We need the lower closure of a small servo's case. Origin: centre of the case's underside, z up, mm.

It meets the case body, 35.5×15, at z 6.3. Two of its rails, 13.1 over both, hang down to z 5.15, x −12 to −0.8. The control board is glued under them: underside z 4.35, 12.9 wide, x −13.6 to 0.85, with a tongue 5.6 wide to −15.5. Its parts need 3 mm below it, above a film of 0.2.

The motor, Ø14.8 at x 8.65, ends at z 3.3; two tags at x 5.15 reach down to z 1.6. A rubber grommet, neck 5×2.4, sits across the seam at z 5.8 in the −x end; its inner flange is 5.4×3.4, up to x −15.95.

Four M1.6×20 screws on 32.5×12, heads Ø2.6×1, clamp the case from below and bear between z 3.4 and 4.6.

Expect knocks and dust. 5,000 a year.

This is a shallow tray that takes clamping loads and knocks with walls under a millimetre in places. I mill it from 6061-T6, outside first and tray second, and anodise it.

The floor is 0.9 mm thick, which leaves 3.25 mm between film and board. A wider ledge at z 4.25 goes round the board with 0.1 mm under it, and also takes the body's rails, 0.06 mm clear each side. A 45° lead-in of 0.2 mm helps the cover over them.

At the motor the seat is 14.9 mm across, which would leave 0.05 mm of side wall, so a 4.1 mm slot opens each side from z 3 up. The motor ends 0.3 mm above the foot of the slot, and left open, that gap of 4.1 × 0.3 mm on each side would let dust in to the board. So once the cover is on, I seal each slot to the motor with a bead of neutral-cure silicone along its foot and up both edges, wiped flush with the side. The bead has to be cut before the cover comes off again. The slots run on up the body to z 18.3, with the same 0.05 mm crack between motor and edge, and I ask the body's designer to carry the bead on round them.

Each corner is cut away 3.3 mm square up to z 3.9. The screw heads bear there, well above the underside, and 20 mm screws have the right reach. The grommet's notch is 2.2 mm high with the body's share, so closing the case grips the rubber.

The part in build123d (millimetres):

```python
"""Bottom cover."""

from math import sqrt
from build123d import *

LENGTH = 35.5
WIDTH = 15
CORNER_R = 1.2
END, SIDE = LENGTH / 2, WIDTH / 2
LOWER_SEAM = 6.3
BOTTOM_CHAMFER = 0.35
LEAD_IN = 0.2
RECESS, RECESS_R, RECESS_DEPTH, RECESS_EDGE_R = 3.3, 2, 3.9, 0.4
SCREW_PITCH = (32.5, 12)
MOTOR_X = 8.65
WINDOW_W = 4.1
WINDOW_Z = 3  # 0.3 below the motor's end; a bead of silicone closes the gap once the cover is on
LEAD_Z = 5.8
M16_CLEAR = 1.7
MODULE = (0.3, 0.3, 0.3, 0.3, 0.4)
PINION_TEETH = (9, 9, 9, 12, 12)
WHEEL_TEETH = (18, 35, 35, 32, 31)
CENTRES = [m * (pinion + wheel) / 2 for m, pinion, wheel in zip(MODULE, PINION_TEETH, WHEEL_TEETH)]
STAGGER = 1.1  # from the servo's gear layout; here it only helps to find OUTPUT_X, where the cut for the grommet bay ends inside the tray
FIRST_X = MOTOR_X - sqrt(CENTRES[0] ** 2 - STAGGER ** 2)
PINS = [(FIRST_X, STAGGER), (FIRST_X - sqrt(CENTRES[3] ** 2 - STAGGER ** 2), 0), (FIRST_X + CENTRES[1], STAGGER)]
OUTPUT_X = PINS[1][0] - CENTRES[4]
MOTOR_BORE = 14.9
ROOM_X = (-16.75, 0.4)
ROOM_Y = 5.85
FLOOR, TRAY_X, TRAY_R, BAY_Y, BAY_R = 0.9, -13.75, 1.6, 3.5, 1.1  # the bottom cover's tray, and its bay for the grommet
LEDGE_Z, LEDGE_END, LEDGE_Y = 4.25, 1, 6.6
NECK = (5, 2.4)
NOTCH = (NECK[0], NECK[1] - 0.2)  # squeezes the grommet's rubber by 18% onto the lead
UP = (Align.CENTER, Align.CENTER, Align.MIN)


def corners(pitch):
    return [(sx * pitch[0] / 2, sy * pitch[1] / 2) for sx in (-1, 1) for sy in (-1, 1)]


CASE_SCREWS = corners(SCREW_PITCH)


def level(z):
    return Plane.XY.offset(z)


def pad(x0, x1, half, r0=0, r1=0):
    """A rectangle from x0 to x1, with corner radius r0 at the one end and r1 at the other."""
    with BuildSketch() as sketch:
        with Locations(((x0 + x1) / 2, 0)):
            Rectangle(x1 - x0, 2 * half)
        for x, r in ((x0, r0), (x1, r1)):
            if r:
                fillet([v for v in sketch.vertices() if abs(v.X - x) < 1e-6], r)
    return sketch.sketch


def bottom_outline():
    """The bottom face, with its four corner recesses."""
    with BuildSketch() as sketch:
        Rectangle(LENGTH, WIDTH)
        with GridLocations(LENGTH, WIDTH, 2, 2):
            RectangleRounded(2 * RECESS, 2 * RECESS, RECESS_R, mode=Mode.SUBTRACT)
        fillet([v for v in sketch.vertices() if abs(v.X) > END - 1e-6 or abs(v.Y) > SIDE - 1e-6], RECESS_EDGE_R)
    return sketch.sketch


def tray_outline(inset=0):
    return pad(TRAY_X + inset, MOTOR_X + ROOM_Y - inset, ROOM_Y - inset, TRAY_R, ROOM_Y - inset - 0.05)


def ledge_outline(inset=0):
    return pad(TRAY_X + inset, LEDGE_END - inset, LEDGE_Y - inset, TRAY_R - inset, TRAY_R - inset)


with BuildPart() as cover:
    extrude(bottom_outline(), RECESS_DEPTH)
    chamfer(cover.edges().group_by(Axis.Z)[0], BOTTOM_CHAMFER)
    extrude(level(RECESS_DEPTH) * pad(-END, END, SIDE, CORNER_R, CORNER_R), LOWER_SEAM - RECESS_DEPTH)
    # tray, grommet bay, board ledge and motor seat
    extrude(level(FLOOR) * tray_outline(), LOWER_SEAM, mode=Mode.SUBTRACT)
    extrude(level(FLOOR) * pad(ROOM_X[0], OUTPUT_X, BAY_Y, BAY_R), LOWER_SEAM, mode=Mode.SUBTRACT)
    extrude(level(LEDGE_Z) * ledge_outline(), LOWER_SEAM, mode=Mode.SUBTRACT)
    extrude(level(LOWER_SEAM) * ledge_outline(-LEAD_IN), 2 * LEAD_IN, dir=(0, 0, -1), taper=45, mode=Mode.SUBTRACT)
    with Locations((MOTOR_X, 0, WINDOW_Z)):
        Cylinder(MOTOR_BORE / 2, LOWER_SEAM, align=UP, mode=Mode.SUBTRACT)
        Box(WINDOW_W, WIDTH + 2, LOWER_SEAM, align=UP, mode=Mode.SUBTRACT)
    with Locations((-END, 0, LEAD_Z)):
        Box(4, *NOTCH, mode=Mode.SUBTRACT)
    with Locations(*CASE_SCREWS):
        Cylinder(M16_CLEAR / 2, LOWER_SEAM, align=UP, mode=Mode.SUBTRACT)

result = cover.part
```
